Each track of a 500 kg carrier needs a beam that holds its wheels and guides its tensioner. We build 400 a year. Measure x from mid-length, y from the track's middle and z from the ground.

Two arms, 40 wide, carry the beam from its inner side at x ±200, the rear one through a plate. Wheel brackets 6 mm thick stand at y ±15: under it at x ±114 on z 110, on top at x 0 on z 160. Each has a tab 20 wide and 3 deep. The wheels' faces stand at y ±31.

A 40 mm square slider enters from the front and reaches back to x 7. It moves 35 back and 20 forward. Two M10 bolts from below, at x 25 and 186 in mid setting, clamp it. Fully out over a kerb it presses up with 6.3 kN at the mouth and 3.0 down at x 27. Expect mud.

The slider wants a straight square bore and the brackets want flat faces, so I take S235 tube, 50 × 50 × 4, sawn to 440 mm. It ends flush with the outer edges of the arms. The 42 mm bore gives the slider 2 mm of play until its bolts draw it down, and 6 mm stays free to the wheels on each side.

The slots are milled, each through one wall only. Those for the tabs are 25 × 6.2, long enough for a square tab to clear the round ends. The two for the clamp bolts are 65 × 10.5, and their ends stop the slide at 35 back and 20 forward.

The kerb makes up to 370 N m between the arms. On the slotted section of about 7.9 cm³ that is under 50 MPa, so the slots cost nothing that matters.

CAD program (CadQuery, mm):

```python
"""Side beam. The origin is the middle of the tube, 135 above the ground."""

import cadquery as cq

SIDES = (-1, 1)
BEAM_Z = 135
WHEEL_X = 114
WHEEL_DROP = 50
WHEELS = [(-WHEEL_X, BEAM_Z - WHEEL_DROP, 15), (WHEEL_X, BEAM_Z - WHEEL_DROP, 10), (0, BEAM_Z + WHEEL_DROP, 30)]  # x, z, turn
EAR_V = 15
EAR_SLOT = (25, 6.2)
LOCK_XS, LOCK_SLOT, TRAVEL = (25, 186), 10.5, (-35, 20)  # 35 back to fit the track, 20 on to take up 1.8% of its length
BEAM, BEAM_X = (50, 4, 6), 220


def square_tube(tube, length):
    """A square tube along X, centred on the origin."""
    size, wall, corner = tube
    bore = size - 2 * wall
    inside = cq.Workplane("XY").box(length, bore, bore).edges("|X").fillet(corner - wall)
    return cq.Workplane("XY").box(length, size, size).edges("|X").fillet(corner).cut(inside)


BEAM_SLOTS = {way: [((x, e * EAR_V), *EAR_SLOT) for x, z, _ in WHEELS if way * (z - BEAM_Z) > 0 for e in SIDES] for way in SIDES}
BEAM_SLOTS[-1] += [((x + sum(TRAVEL) / 2, 0), TRAVEL[1] - TRAVEL[0] + 10, LOCK_SLOT) for x in LOCK_XS]

part = square_tube(BEAM, 2 * BEAM_X)
for way, slots in BEAM_SLOTS.items():
    for at, length, width in slots:
        part = part.cut(cq.Workplane("XY").center(*at).slot2D(length, width).extrude(way * BEAM[0]))

result = part
```
